One side of a six-sided hood over the electrics of a motion platform. The hood lifts off straight up, past leads that are held on the base. 100 a year, indoors.

Datum: middle of the wall's lower edge, outer face, 235 from the hood's centre.
- Section shared with its neighbours, which join it at 120° corners: wall 225 high, slope 60 in and 60 up, then a flat top in to a Ø270 hatch.
- Fan behind the wall: 92 square, Ø88 air path, M4 screws on an 82.5 square, centre 123 up.
- Leads passing out below: within ±37, up to 20 high.
- Base threads: M6 at ±115, 14 outside the wall, with Ø18 washers. Allow 2 mm of scatter each way.
- Lid screw: M4 clinch nut, Ø5.4 hole, 149 from the hood's centre.
- Snap-in handle: 114 × 50, for a 101 × 39 cut-out in 1.5 mm sheet.

The handle's catches call for 1.5 mm sheet, and DC01 at that thickness bends and welds easily. One laser-cut blank gives wall, slope, top and two feet, all bent at an inside radius of 1.5. It is welded to its neighbours and powder coated.

The feet bend outward at ±115, so their screws are reached from above with the hood in place. They are 26 wide, with Ø10 holes: an M6 screw can then stand 2 mm off centre any way, and the Ø18 washer still covers the hole. Relief cuts beside each foot keep the bend from tearing the wall.

The lead opening is a notch, 82 wide and 25 high, open at the bottom, so the hood lifts clear with those leads in place. The fan's holes are turned 45°, which puts them above, below and beside the Ø88 opening. The handle sits in the slope, where a hand reaches it from above.

CAD program (CadQuery, mm):

```python
"""Front panel. The origin is the hood's centre, level with the wall's lower edge; z is up, and the wall's outer face lies at y = -235."""

import math
import cadquery as cq

CLEAR = {3: 3.4, 4: 4.5, 5: 5.5, 6: 6.6, 8: 9, 10: 11, 12: 13.5}  # ISO 273, medium


def polar(radius, angle):
    return radius * math.cos(math.radians(angle)), radius * math.sin(math.radians(angle))


def circle_of(radius, count, start=0):
    return [polar(radius, start + k * 360 / count) for k in range(count)]


SHEET, BEND_R, SEAM = 1.5, 1.5, 0.05
CAB_OUT, WALL_H, BEVEL = 235, 225, 60
CAB_H = WALL_H + BEVEL
HATCH_R = 135
LID_SCREW_R = 149
CAB_HOLE = 10
TABS, TAB_W, TAB_L, TAB_HOLE_AT, TAB_RELIEF = (-115, 115), 26, 25, 14, (2, 4.5)  # the panel's two feet, bent out near its lower corners and screwed down to the base: places, width, length, hole from the wall, relief cut
LID_NUT = (4, 5.4, 7.9, 2)  # clinch nut: thread, hole, body, height
HANDLE_CUT = (101, 39)
FAN_Z = 123
FAN_CUT = 88
FAN_HOLES = circle_of(82.5 / math.sqrt(2), 4)  # 92 mm fan, turned 45 degrees
LEAD_NOTCHES = [(0, 82, 25)]
NOTCH_R = 6


def trapezium(halves, y0, y1):
    return [(-halves[0], y0), (halves[0], y0), (halves[1], y1), (-halves[1], y1)]


OUTER_R = BEND_R + SHEET
SETBACK = OUTER_R * math.tan(math.radians(22.5))
WALL_L = WALL_H - SETBACK
SLOPE_L = BEVEL * math.sqrt(2) - 2 * SETBACK
TOP_OUT = CAB_OUT - BEVEL - SETBACK
WALL = cq.Plane(origin=(0, -CAB_OUT, 0), xDir=(1, 0, 0), normal=(0, -1, 0))
SLOPE = cq.Plane(origin=(0, BEVEL / 2 - CAB_OUT, WALL_H + BEVEL / 2), xDir=(1, 0, 0), normal=(0, -1, 1))


def half_width(out):
    """Half of a panel's width where its inside lies so far from the cabinet's centre."""
    return out * math.tan(math.radians(30)) - SEAM


WALL_HALF = half_width(CAB_OUT - SHEET)
SLOPE_HALF = half_width(CAB_OUT - OUTER_R + BEND_R / math.sqrt(2)), half_width(TOP_OUT + BEND_R / math.sqrt(2))
HATCH_OUT = HATCH_R * math.cos(math.radians(30))
TOP_HALF = half_width(TOP_OUT), half_width(HATCH_OUT)


def bend_section(centre, start, angle):
    def at(radius, turn):
        y, z = polar(radius, start + turn)
        return centre[0] + y, centre[1] + z

    return (
        cq.Workplane("YZ")
        .moveTo(*at(BEND_R, 0))
        .threePointArc(at(BEND_R, angle / 2), at(BEND_R, angle))
        .lineTo(*at(OUTER_R, angle))
        .threePointArc(at(OUTER_R, angle / 2), at(OUTER_R, 0))
        .close()
    )


foot = (
    cq.Workplane("XY", origin=(0, -CAB_OUT - TAB_L, 0))
    .box(TAB_W, TAB_L - BEND_R, SHEET, centered=(True, False, False))
    .pushPoints([(0, TAB_L - TAB_HOLE_AT)])
    .circle(CAB_HOLE / 2)
    .cutBlind(SHEET)
    .union(bend_section((-CAB_OUT - BEND_R, OUTER_R), -90, 90).extrude(TAB_W / 2, both=True))
)

wall = (
    cq.Workplane(WALL)
    .polyline(trapezium((WALL_HALF, WALL_HALF), 0, WALL_L))
    .close()
    .extrude(-SHEET)
    .pushPoints([(x, 0) for x in TABS])
    .rect(TAB_W, 2 * OUTER_R)
    .cutBlind(-SHEET)
    .pushPoints([(x + side * (TAB_W + TAB_RELIEF[0]) / 2, 0) for x in TABS for side in (-1, 1)])
    .rect(TAB_RELIEF[0], 2 * TAB_RELIEF[1])
    .cutBlind(-SHEET)
    .pushPoints([(0, FAN_Z)])
    .circle(FAN_CUT / 2)
    .cutBlind(-SHEET)
    .pushPoints([(x, FAN_Z + z) for x, z in FAN_HOLES])
    .circle(CLEAR[4] / 2)
    .cutBlind(-SHEET)
)
for x, width, height in LEAD_NOTCHES:
    notch = cq.Workplane(WALL).rect(width, 2 * height).extrude(-SHEET).edges("|Y").fillet(NOTCH_R)
    wall = wall.cut(notch.translate((x, 0, 0)))

handle = cq.Workplane(SLOPE).rect(*HANDLE_CUT).extrude(-SHEET).edges("|(0,-1,1)").fillet(2)
slope = (
    cq.Workplane(SLOPE)
    .polyline(trapezium(SLOPE_HALF, -SLOPE_L / 2, SLOPE_L / 2))
    .close()
    .extrude(-SHEET)
    .cut(handle)
)

top = (
    cq.Workplane("XY", origin=(0, 0, CAB_H))
    .polyline(trapezium(TOP_HALF, -TOP_OUT, -HATCH_OUT))
    .close()
    .extrude(-SHEET)
    .pushPoints([(0, 0)])
    .circle(HATCH_R)
    .cutBlind(-SHEET)
    .pushPoints([(0, -LID_SCREW_R)])
    .circle(LID_NUT[1] / 2)
    .cutBlind(-SHEET)
)

lower_bend = bend_section((OUTER_R - CAB_OUT, WALL_L), 135, 45).extrude(SLOPE_HALF[0], both=True)
upper_bend = bend_section((-TOP_OUT, CAB_H - OUTER_R), 90, 45).extrude(TOP_HALF[0], both=True)

result = wall.union(lower_bend).union(slope).union(upper_bend).union(top)
for x in TABS:
    result = result.union(foot.translate((x, 0, 0)))
```
